In a small gear train, this part drives the second mesh and carries the plastic wheel of the first. It turns on a fixed, greased, hardened 2 mm pin at about 1,580 rpm. Take the plastic wheel's lower face as datum: that wheel is moulded directly on this part from 0 to 2.4 mm above and must neither turn nor slide on it. The steel wheel it drives has 43 teeth of module 0.4 with a shift of -0.4, lies 1.0 to 2.2 mm below the datum, and runs at a centre distance of 10.57 mm; the ratio is 4.3. A spacer's end waits 4.6 mm below. When the machine jams, the torque reaches 0.038 N m, a tooth force of 19 N. We build 30,000 a year.

A ratio of 4.3 against 43 teeth gives ten teeth. At 19 N they see about 19/(1.2 x 0.4 x 0.3) = 130 MPa, too much for plastic, so the pinion is 42CrMo4, hobbed and hardened. A shift of +0.4 keeps so few teeth from being undercut and matches the wheel's -0.4.

The same teeth run on above the datum for 2.4 mm and key the moulded wheel, so one hobbing pass makes both the drive and the grip. A groove 1 mm wide, cut down to 4 mm in the middle of that length, fills with plastic and stops the wheel from sliding off.

Below the datum the teeth run 4.5 mm, leaving 0.1 mm to the spacer. The bore is 2.1 mm, reamed in the same holding as the turning so that it is true to the blank. That leaves 0.6 mm of steel under the tooth roots. A 0.3 mm countersink opens the upper end.

The part in CadQuery (millimetres):

```python
"""First pinion. Steel, as the second mesh is too heavy for plastic; its teeth run on above z = 0 and key the wheel."""

import math
import cadquery as cq

END_PLAY = 0.1  # the least at each end of a gear or shaft
LEAD_IN = 0.3
SHEET = 0.8
SPLIT_Z, CUP_DEPTH = 22, 16.5
EMBOSS = 0.8
MOTOR_Z = SPLIT_Z + CUP_DEPTH
ROOF_Z = MOTOR_Z - SHEET
PANEL_Z = SPLIT_Z - SHEET - EMBOSS
FRONT_BUSH = dict(bore=6, shank=9, collar=10, collar_h=3, length=2)
MESHES = [(0.4, 10, 43, 2.4), (0.4, 10, 43, 1.2), (0.5, 10, 34, 3), (0.6, 12, 27, 4)]
PRESSURE_ANGLE = 20
SHIFT, ROOT_FILLET = 0.4, 0.3  # in modules
WHEEL_GAP, OVERHANG = 0.6, 0.3  # between two wheels' faces, and of a pinion past its wheel
GEAR_BORE = 2.1
PIN_COLLAR_H = 0.8
SHIM_T = 0.2
FIRST_HUB_D = 6
GROOVE_D, GROOVE_W = 4, 1  # round the first pinion, under its moulded wheel
STAKED_H = 0.4
WHEEL_W = [mesh[3] for mesh in MESHES]
OUT_WHEEL_Z = PANEL_Z + FRONT_BUSH["length"] + SHIM_T + END_PLAY
WHEEL_Z = [OUT_WHEEL_Z + sum(w + WHEEL_GAP for w in WHEEL_W[k + 1:]) for k in range(4)]
WHEEL_Z[0] += STAKED_H
PINION_Z = [z - OVERHANG for z in WHEEL_Z]
PIN_COLLAR_Z = ROOF_Z - PIN_COLLAR_H
FIRST_HUB_L, SLEEVE_L, SPACER_L = [PIN_COLLAR_Z - END_PLAY - WHEEL_Z[k] - WHEEL_W[k] - rim for k, rim in enumerate((0, STAKED_H, 0))]
PINION_Z[1:3] = [SPLIT_Z + length + END_PLAY for length in (SPACER_L, SLEEVE_L)]  # long enough to take the same two spacers
PINION_W = [WHEEL_W[0] + 2 * OVERHANG, *(WHEEL_Z[k] - PINION_Z[k + 1] for k in range(3))]


def polar(r, angle):
    return r * math.cos(math.radians(angle)), r * math.sin(math.radians(angle))


def gear_outline(module, teeth, shift, backlash=0.0):
    """Involute teeth with rounded roots, the first on +x."""
    alpha, pitch = math.radians(PRESSURE_ANGLE), module * teeth / 2
    base, tip, root = pitch * math.cos(alpha), pitch + module * (1 + shift), pitch - module * (1.25 - shift)
    thickness = module * (math.pi / 2 + 2 * shift * math.tan(alpha)) - backlash

    def half_angle(r):
        roll = math.acos(min(base / r, 1))
        return math.degrees(thickness / 2 / pitch + math.tan(alpha) - alpha - math.tan(roll) + roll)

    radii = [base + (tip - base) * f for f in (0, 0.12, 0.35, 0.65, 1)]
    blend, flank = ROOT_FILLET * module, half_angle(base)
    foot, toe = math.sqrt((root + blend) ** 2 - blend ** 2), flank + math.degrees(math.asin(blend / (root + blend)))
    step = 360 / teeth
    outline = cq.Workplane("XY").moveTo(*polar(foot, -flank))
    for k in range(teeth):
        mid = k * step
        rising = [polar(r, mid - half_angle(r)) for r in radii]
        falling = [polar(r, mid + half_angle(r)) for r in reversed(radii)]
        outline = (
            outline.lineTo(*rising[0])
            .spline(rising[1:], includeCurrent=True)
            .threePointArc(polar(tip, mid), falling[0])
            .spline(falling[1:], includeCurrent=True)
            .lineTo(*polar(foot, mid + flank))
            .tangentArcPoint(polar(root, mid + toe), relative=False)
            .threePointArc(polar(root, mid + step / 2), polar(root, mid + step - toe))
            .tangentArcPoint(polar(foot, mid + step - flank), relative=False)
        )
    return outline.close()


def pinion_outline(stage):
    return gear_outline(MESHES[stage][0], MESHES[stage][1], SHIFT)


groove = (
    cq.Workplane("XY", origin=(0, 0, WHEEL_W[0] / 2))
    .circle(FIRST_HUB_D / 2)
    .circle(GROOVE_D / 2)
    .extrude(GROOVE_W / 2, both=True)
)

pinion = (
    pinion_outline(1)
    .extrude(WHEEL_W[0] + PINION_W[1])
    .translate((0, 0, -PINION_W[1]))
    .cut(groove)
    .faces(">Z")
    .workplane(origin=(0, 0, 0))
    .cskHole(GEAR_BORE, GEAR_BORE + 2 * LEAD_IN, 90)
)

result = pinion
```
